A robot that runs along a 38.1 mm tube reads tags and magnets stuck to the tube's lower outer side. Design the holder for one sensor.

- Datum: the deck's top face, directly under the tube's axis, which runs 40 mm above it.
- The marks lie 45° below level, outboard, with their faces 20.55 mm from the tube's axis.
- The sensor is 24 x 70 x 12 mm, its long side along the tube. It must face the marks squarely at 5 mm.
- Its back has two M4 threads, 54 mm apart along its length.
- The deck can be tapped M4.
- From 32 mm outboard of the tube's axis, screw heads of the rail's hangers pass 28 mm above the deck.
- The sensor weighs 45 g. Damp air.
- 120 a year; one design must serve both the tag reader and the limit switch.

The sensor needs a flat seat at 45° and a flat foot, so one bend in a strip of 5052 sheet does it. The blank is laser cut with its holes and then folded.

For a gap of 5 mm the sensor's face stands 25.5 mm from the tube's axis, and its back at 37.5. With 2.28 mm sheet the seat's underside lies at 39.8 mm. That puts the bend 16 mm outboard of the datum. The seat ends level with the sensor's edge, about 22 mm above the deck, and passes under the hangers' screws.

The strip is 70 mm wide, as long as the sensor. Foot and seat each have two 4.5 mm holes 54 mm apart. The sensor starts nearly 4 mm from the inner corner and so clears the 2.5 mm bend radius. At 45 g the load doesn't decide the thickness.

CAD program (CadQuery, mm):

```python
"""Sensor bracket. Turns a sensor's face to the tube's axis, which lies over x = 0."""

import math
import cadquery as cq

CLEAR = {2: 2.4, 3: 3.4, 4: 4.5, 5: 5.5, 6: 6.6, 8: 9, 10: 11, 12: 13.5}
POD_D, POD_FLAT, POD_PLATE_T, HEAD_H = 55, 26, 4.76, 108
POD_Z = POD_D / 2
TILT_Z = POD_Z + POD_FLAT + POD_PLATE_T + HEAD_H / 2
BODY_Z = TILT_Z + 114
RAIL_Z = BODY_Z + 140
MARK_ANGLE = 45  # tags and magnets lie outboard under the left tube, where no roller runs
BODY_H = 100
BODY_TOP = BODY_Z + BODY_H
SENSOR = (24, 70, 12)
SENSOR_R = 25.5
SENSOR_SCREWS = [(0, -27), (0, 27)]
SENSOR_T = 2.28
SENSOR_BEND = 2.5
SENSOR_FOOT = 10
DOWN = (0, 0, -1)
RIGHT = (1, 0, 0)

MARK_SIN, MARK_COS = math.sin(math.radians(MARK_ANGLE)), math.cos(math.radians(MARK_ANGLE))
SENSOR_BACK = SENSOR_R + SENSOR[2] + SENSOR_T
SENSOR_SEAT = cq.Vector(SENSOR_BACK * MARK_SIN, 0, RAIL_Z - BODY_TOP - SENSOR_BACK * MARK_COS)
SENSOR_END = SENSOR_SEAT + cq.Vector(MARK_COS, 0, MARK_SIN) * (SENSOR[0] / 2)

# The section of a bent sheet: one skin follows the line, and the metal lies to the left of it.
outer = (SENSOR_SEAT.x - SENSOR_SEAT.z * MARK_COS / MARK_SIN, 0)
inner = (outer[0] - SENSOR_T * math.tan(math.radians(MARK_ANGLE / 2)), SENSOR_T)
section = [
    (-SENSOR_FOOT, 0),
    outer,
    (SENSOR_END.x, SENSOR_END.z),
    (SENSOR_END.x - SENSOR_T * MARK_SIN, SENSOR_END.z + SENSOR_T * MARK_COS),
    inner,
    (-SENSOR_FOOT, SENSOR_T),
]

foot_plane = cq.Plane((0, 0, 0), RIGHT, DOWN)
seat_plane = cq.Plane(SENSOR_SEAT, (MARK_COS, 0, MARK_SIN), (MARK_SIN, 0, -MARK_COS))

bracket = (
    cq.Workplane("XZ")
    .polyline(section)
    .close()
    .extrude(SENSOR[1] / 2, both=True)
    .edges(cq.selectors.NearestToPointSelector((outer[0], 0, outer[1])))
    .fillet(SENSOR_BEND + SENSOR_T)
    .edges(cq.selectors.NearestToPointSelector((inner[0], 0, inner[1])))
    .fillet(SENSOR_BEND)
)
for plane in (foot_plane, seat_plane):
    bracket = (
        bracket.copyWorkplane(cq.Workplane(plane))
        .pushPoints(SENSOR_SCREWS)
        .hole(CLEAR[4], SENSOR_T)
    )

result = bracket
```
